An over-centre spring holds a switch handle on either of its stops. This part guides the spring between two posts, one fixed and one swinging with the handle's 20 mm shaft.

- The posts are 14 mm across, each with a neck 6 mm in diameter and 3.5 mm wide.
- The swinging post is 24 mm from the shaft's axis, the fixed one 95 mm. Their centres are 79.9 mm apart at both stops and 71 mm apart midway.
- Spring: 18 mm outside, 13.4 mm inside, 53.9 mm long at the stops. It gives 150 N there and 200 N midway.
- A washer, 24 mm across with a 13 mm bore and 2.5 mm thick, lies at each end of the spring. The outer one bears on the fixed post.
- The rod must go in with its spring and washers already on it.
- Indoors, dry, a few operations a day at most.
- Yearly number: 1,500.

The distance between the posts changes by 8.9 mm in each stroke, so the rod must push on one post and slide past the other. Both ends are open forks, 6.2 mm wide, that lie in the posts' 6 mm necks. No pins or clips are needed, and the spring keeps the rod in place.

The short fork bears on the swinging post with 200 N / (6 × 3 mm) = 11 MPa, so mild steel is ample. The long fork slides on the fixed post. Its bottom stays 1 mm clear midway, and its prongs still reach 6 mm past the neck at the stops.

The body is 12.2 mm wide and 3 mm thick, 12.6 mm across its corners, so it passes the washers' 13 mm bore. The head is 20 mm wide, and its shoulder, 14 mm from the swinging post, carries the first washer. The head passes the shaft with about 3 mm to spare.

The whole shape is flat, so it is laser-cut, then tumbled to smooth the sliding edges, and zinc plated.

CAD program (CadQuery, mm):

```python
"""Toggle rod. Its forks lie in the necks of the two posts."""

from math import cos, radians, sin
import cadquery as cq

PLATE = 3
THROW = 90
TOGGLE_R, TOGGLE_SPAN, TOGGLE_ANGLE = 24, 95, 190               # the handle's own over-centre spring
TOGGLE_NECK = (6, 3.5)
TOGGLE_SHOULDER = 14


def polar(radius, angle):
    return cq.Vector(radius * cos(radians(angle)), radius * sin(radians(angle)))


TOGGLE_PIN, TOGGLE_ANCHOR = polar(TOGGLE_R, TOGGLE_ANGLE - THROW / 2), polar(TOGGLE_SPAN, TOGGLE_ANGLE)
TOGGLE_LINE = TOGGLE_ANCHOR - TOGGLE_PIN

near, far, fork = TOGGLE_SPAN - TOGGLE_R - 1, TOGGLE_LINE.Length + 9, TOGGLE_NECK[0] + 0.2
side = [(-5, 10), (TOGGLE_SHOULDER, 10), (TOGGLE_SHOULDER, 6.1), (far, 6.1)]
rod = (
    cq.Workplane("XY")
    .polyline(side + [(x, -y) for x, y in side[::-1]])
    .close()
    .extrude(PLATE / 2, both=True)
)
for start, end in ((-10, 0), (near, far)):
    rod = rod.cut(
        cq.Workplane("XY")
        .center((start + end) / 2, 0)
        .slot2D(end - start + fork, fork)
        .extrude(PLATE, both=True)
    )

result = rod
```
